This is the inlet end of the air tube that curls a thumb from its back, from the neck to 50 mm on, where the tube continues unbroken; 30,000 a year. A cuff of 11.5 mm bore holds it from −2.1 to 3.5 mm, and clips of the same bore and 7 mm width at 21.5 and 43 mm, with its axis 10.2 mm above a tape that keeps its length; an inlet fitting of 9.46 mm enters the neck, whose end is at −2.1 mm. At +100 kPa it must give 0.10 N m about a joint axis that lies square to the row and leans 35° out of the cloth under the tape, each length between clips bends up to 43°, it is drawn short by −60 kPa, and it may stand at most 11 mm above its own axis.

With the axis leaning 35°, the tube needs 0.10 / cos 35° = 0.12 N m about the tape. Crests of 17 mm, roots of 9 mm and a 0.5 mm wall give 123 mm² and 12.3 N, which at 10.2 mm is 0.125 N m. That holds for the straight tube only: bending the folds takes its share, and leaves 0.09 N m at half curl and 0.03 N m in the fist. About the leaning axis these are 0.07 and 0.02 N m, so the tube gives its 0.10 N m only near the straight.

Four folds lie between two clips. Their wall measures 35.5 mm along the section, and at 43° the outer side needs about 28 mm, so it unfolds and hardly stretches. Crests and roots are rounded, because a sharp fold would crack.

The lands are smooth and 11.5 mm in diameter; past the neck they are 7.4 mm wide for the 7 mm clips. Their wall is 1 mm, so that they keep their shape in the grip. The neck has the same wall, which leaves a 9.5 mm bore for the fitting.

Plasticised PVC is soft enough to fold, and blow moulding makes the tube straight and seamless. The parison is programmed for the two wall thicknesses.

The part in CadQuery (millimetres):

```python
"""Thumb bellows."""

import math
import cadquery as cq

PITCH = 21.5  # clip to clip, as blown and along the slack cloth
AXIS_H = 12  # the bellows' axis over the cloth
CREST, ROOT, LAND, LAND_W = 17, 9, 11.5, 7.4
FOLDS, CREST_R, ROOT_R = 4, 0.85, 0.35  # folds in a group, and the outside radii at their crests and roots
SKIN, LAND_SKIN = 0.5, 1  # the walls of folds and lands, from a programmed parison
THUMB_BASE = (0, 0, 0)
MEETS = {THUMB_BASE: (0, 1)}
END_LAND = 2.1


def fold_flank(foot):
    """Half a fold as three runs of (along, radius, angle of the wall): round its foot at that radius, up the flank, and round to the crest."""
    low, high = foot + ROOT_R, CREST / 2 - CREST_R
    half = (PITCH - LAND_W) / FOLDS / 2
    slope = math.atan2(high - low, half) + math.asin((ROOT_R + CREST_R) / math.hypot(half, high - low))
    rise = [(ROOT_R * math.sin(a), low - ROOT_R * math.cos(a), a) for a in (0, slope / 2, slope)]
    crown = [(half - CREST_R * math.sin(a), high + CREST_R * math.cos(a), a) for a in (slope, slope / 2, 0)]
    return rise, [rise[-1], crown[0]], crown


def bellows_wall(groups, last):
    """The wall as runs of (along, radius, angle, thickness) on its outside; a run of two points is straight, a longer one is round.
    It starts at the neck, and ends so many folds into its last group."""
    step, runs, at = (PITCH - LAND_W) / FOLDS, [], -END_LAND
    for group in range(groups):
        start = group * PITCH + LAND_W / 2
        runs.append([(s, LAND / 2, 0, LAND_SKIN) for s in (at, start)])
        for k in range(FOLDS if group < groups - 1 else last):
            up = [[(start + k * step + s, r, a) for s, r, a in run] for run in fold_flank((ROOT if k else LAND) / 2)]
            down = [[(start + (k + 1) * step - s, r, -a) for s, r, a in run[::-1]] for run in fold_flank((ROOT if k < FOLDS - 1 else LAND) / 2)[::-1]]
            for run in (*up[:2], up[2][:2] + down[0], *down[1:]):
                runs.append([(s, r, a, LAND_SKIN if abs(r - LAND / 2) < 1e-6 else SKIN) for s, r, a in run])
        at = start + FOLDS * step
    return runs


def ring(s, r):
    """A circle round the bellows' axis at length s."""
    return cq.Wire.makeCircle(r, cq.Vector(0, s, AXIS_H), cq.Vector(0, 1, 0))


def skin_faces(run):
    """The open surface through the circles of a run."""
    loft = cq.Solid.makeLoft([ring(s, r) for s, r in run])
    return [face for face in loft.Faces() if face.geomType() != "PLANE"]


bends = THUMB_BASE
wall = bellows_wall(len(bends), MEETS[bends][1])
outside = [[(s, r) for s, r, _, _ in run] for run in wall]
inside = [[(s + skin * math.sin(a), r - skin * math.cos(a)) for s, r, a, skin in run] for run in wall]

faces = []
for run in outside + inside:
    faces += skin_faces(run)
for outer, inner in ((outside[0][0], inside[0][0]), (outside[-1][-1], inside[-1][-1])):
    faces.append(cq.Face.makeFromWires(ring(*outer), [ring(*inner)]))

stretch = cq.Solid.makeSolid(cq.Shell.makeShell(faces))

result = cq.Workplane(obj=stretch)
```
